At its undriven end, a washing robot's brush roller needs a stub that carries it in a ball bearing of 15 mm bore and 7 mm width. Measured from the end of the roller's 30 mm square aluminium tube, the bearing lies 6 to 13 mm outside, in an end plate that starts 3 mm outside with a 24 mm hole, and the tube has a socket 26.4 mm square and 41 mm deep, with a 5 mm cross hole 25 mm in. Worn brush segments with a 30.2 mm square bore must slide off over this end, the roller must be free to move 1 mm lengthwise either way, and the end may take knocks of some 220 N in wet, gritty use.

Nothing outside the tube may be larger than the segments' bore, so the collar that stops against the tube's end is 30 mm round and 2 mm thick. That leaves 1 mm to the end plate, just as much as the float, so a small error in length is enough for the turning collar to rub on the plate before the roller has moved its 1 mm. The collar must therefore become 1.5 mm thick, and the 18 mm shoulder beyond it, which reaches into the plate's hole, 3.5 mm long instead of 3. That gives 0.5 mm to spare and leaves the bearing seat where it is.

Inside, a square plug 26.45 mm across and 40 mm long presses into the socket with 0.05 mm of interference, and a 5 mm cross pin keeps it from working out. A 4.5 mm cone at its end leads the flats in. A 20 mm hole, 30 mm deep, lightens it.

The bearing seat is 14.98 mm in diameter and 9 mm long, 2 mm more than the bearing, so the shoulder and the washer on the M5 end screw each leave 1 mm of float. The fixed bearing at the other end then isn't loaded sideways. Turned from stainless 303 with the flats milled, it needs only passivating.

The model, in OpenSCAD:

```openscad
/* Idle journal. z = 0 is the plug's inner end, 40 mm inside the tube's end; z points out of the tube. */

$fn = 96;
eps = 0.01;

PITCH = 0.8;  // M5
EDGE = 0.5;  // lead-in on turned corners
END_THREAD = 12;
BRUSH_L = 1100;
TUBE_SIDE = 30;
BRUSH_PIN_D = 5;
BRUSH_PIN_X = 525;
TUBE_SEAT = 26.4;
JOURNAL_START = 510;
JOURNAL_SQUARE = TUBE_SEAT + 0.05;  // a square plug, pressed in
JOURNAL_LEAD = 4.5;
JOURNAL_HOLLOW = [20, 30];
JOURNAL_PLUG = [[34, 39], [TUBE_SIDE, 3]];  // across the plug's corners; worn segments slide off over the collar
JOURNAL_PLUG_L = BRUSH_L / 2 - JOURNAL_START;
IDLE_JOURNAL_ROWS = [each JOURNAL_PLUG, [18, 3], [14.98, 9]];  // the idle end floats in its bearing

// Height at which row k starts.
function row_z(rows, k) = k == 0 ? 0 : row_z(rows, k - 1) + rows[k - 1][1];

// [radius, z] along a shaft of [diameter, length] rows that step down, with a lead-in on every proud corner.
function stepped(rows, start = 0) = [
    for (k = [0 : len(rows) - 1])
        let (
            r = rows[k][0] / 2,
            next_r = k + 1 < len(rows) ? rows[k + 1][0] / 2 : 0,
            c = min(EDGE, (r - next_r) / 2, rows[k][1] / 4),
            z0 = k == 0 ? start : row_z(rows, k),
            z1 = row_z(rows, k + 1)
        )
        each [[r, z0], [r, z1 - c], [r - c, z1]]
];

// The plug starts with a cone, which leads its flats into the tube.
function journal_profile(rows) = [
    [rows[0][0] / 2 - JOURNAL_LEAD, 0],
    each stepped(rows, JOURNAL_LEAD)
];

// A blind tapped hole down from the origin, drilled three pitches deeper.
module tapped(d, length, pitch) {
    translate([0, 0, -length])
        cylinder(d = d, h = length + eps);
    translate([0, 0, -length - 3 * pitch])
        cylinder(d = d - pitch, h = length + 3 * pitch + eps);
}

module journal(rows) {
    total = row_z(rows, len(rows));

    difference() {
        rotate_extrude()
            polygon([[0, 0], each journal_profile(rows), [0, total]]);

        // Flats of the square plug
        translate([0, 0, -eps])
            linear_extrude(JOURNAL_PLUG_L + eps)
                difference() {
                    circle(rows[0][0]);
                    square(JOURNAL_SQUARE, center = true);
                }

        // Hollow
        translate([0, 0, -eps])
            cylinder(d = JOURNAL_HOLLOW[0], h = JOURNAL_HOLLOW[1] + eps);

        // Brush pin
        translate([0, 0, BRUSH_PIN_X - JOURNAL_START])
            rotate([90, 0, 0])
                cylinder(d = BRUSH_PIN_D, h = 2 * rows[0][0], center = true);

        // End thread
        translate([0, 0, total])
            tapped(5, END_THREAD, PITCH);
    }
}

journal(IDLE_JOURNAL_ROWS);
```
